The rim links the tyre, the motor's magnet ring and both end covers of a robot wheel. Sizes are from its middle plane.

- Magnet ring: steel, 112.09 outside, from -16 to 16, shrunk in from the + side. It has a groove 4.1 wide for a 4 x 20 dowel at the middle plane, which must reach in to radius 54.
- Covers: 139 across, seated at 25 on each side. Spigots of 111.95 (+) and 109.95 (-) reach in to 18 and carry O-rings.
- Each cover has six M4 screws on a 120 circle, which enter by 8.
- Solid rubber is bonded outside and needs at least 15 thickness below a diameter of 180.
- Loads: 640 N upright, 200 N sideways, 12 N m.
- Low mass matters. 1,000 a year.

A solid blank would weigh about 2.3 kg, most of it chips. At 1,000 a year a gravity die pays, so the rim is cast in A356, then turned, drilled and tapped.

The outside is 144, which leaves 18 mm of rubber. A bead of 148 with sloping flanks keeps the tyre from moving sideways. The bore is 112 from the + face down to -16, then 110. That step is the ring's stop, and the two bores fit the two spigots. Both mouths widen by 0.5 a side so that the O-rings enter without being cut.

Six pockets in each face, 8 wide and 22 deep with 2.5° of draft, take out weight between the screws and leave a 6 mm web in the middle. Solid metal stays at the screws, tapped 10 deep. The dowel's radial hole lies in line with one of them, in that solid metal, and the tyre covers its outer end.

The part in build123d (millimetres):

```python
"""Rim."""

import math
from build123d import *

TYRE_R = 100
RIM_R, RIM_HALF, RIM_CHAMFER = 72, 25, 1
BEAD_R, BEAD_HALF = 74, 3
WIDE_BORE, NARROW_BORE = 112, 110
POCKET_R, POCKET_W, POCKET_ARC, POCKET_DEPTH, POCKET_DRAFT, POCKET_BLEND = 64, 8, 42, 22, 2.5, 2
TAP_DEPTH, TAP_DRILL, TAP_DRILL_DEPTH, DRILL_POINT = 10, 3.3, 12.5, 140
RING_HALF = 16
PIN_D = 4
SCREWS = 6
SCREW_R = 60
SCREW_D = 4
LEAD_IN = 0.5


def both_sides(half):
    """An outline that is symmetric about x, from its half at +y."""
    return [(x, -y) for x, y in half] + half[::-1]


def point_length(d):
    return d / 2 / math.tan(math.radians(DRILL_POINT / 2))


def tapped_hole(d, depth, drill, drill_depth):
    """A blind tapped hole, from z = 0 down."""
    with BuildPart() as hole:
        with BuildSketch(Plane.XZ):
            Polygon((0, 0), (0, -drill_depth - point_length(drill)), (drill / 2, -drill_depth), (drill / 2, -depth), (d / 2, -depth), (d / 2, 0), align=None)
        revolve(axis=Axis.Z)
    return hole.part


def rim_pockets(stock=0):
    """The cast pockets between the screw bosses of both faces, carried on through any machining stock."""
    width = POCKET_W + 2 * stock * math.tan(math.radians(POCKET_DRAFT))
    with BuildPart() as pocket:
        with BuildSketch(Plane.XY.offset(RIM_HALF + stock)):
            SlotArc(Edge.make_circle(POCKET_R, start_angle=180 / SCREWS - POCKET_ARC / 2, end_angle=180 / SCREWS + POCKET_ARC / 2), width)
        extrude(amount=POCKET_DEPTH + stock, dir=(0, 0, -1), taper=POCKET_DRAFT)
        fillet(pocket.faces().sort_by(Axis.Z)[0].edges(), POCKET_BLEND)
    return [side * place * pocket.part for side in (Rot(0, 0, 0), Rot(180, 0, 0)) for place in PolarLocations(0, SCREWS)]


def rim_bore():
    """Both spigot seats and the ring's shoulder, from the + face down. The lead-ins pass the O-rings."""
    wide, narrow = WIDE_BORE / 2, NARROW_BORE / 2
    return [(wide + LEAD_IN, RIM_HALF), (wide, RIM_HALF - RIM_CHAMFER), (wide, -RING_HALF), (narrow, -RING_HALF), (narrow, RIM_CHAMFER - RIM_HALF), (narrow + LEAD_IN, -RIM_HALF)]


bead = [(RIM_R, BEAD_HALF + BEAD_R - RIM_R), (BEAD_R, BEAD_HALF)]
hole = tapped_hole(SCREW_D, TAP_DEPTH, TAP_DRILL, TAP_DRILL_DEPTH)
pockets = rim_pockets()
with BuildPart() as rim:
    with BuildSketch(Plane.XZ):
        Polygon(*rim_bore(), *both_sides([(RIM_R, RIM_HALF), *bead]), align=None)
    revolve(axis=Axis.Z)
    add(pockets, mode=Mode.SUBTRACT)
    with BuildSketch(Plane.YZ):  # the dowel is pressed in flush with the bead, and the tyre seals it
        Circle(PIN_D / 2)
    extrude(amount=TYRE_R, mode=Mode.SUBTRACT)
    with Locations(Pos(0, 0, RIM_HALF), Rot(180, 0, 0) * Pos(0, 0, RIM_HALF)):
        with PolarLocations(SCREW_R, SCREWS):
            add(hole, mode=Mode.SUBTRACT)

result = rim.part
```
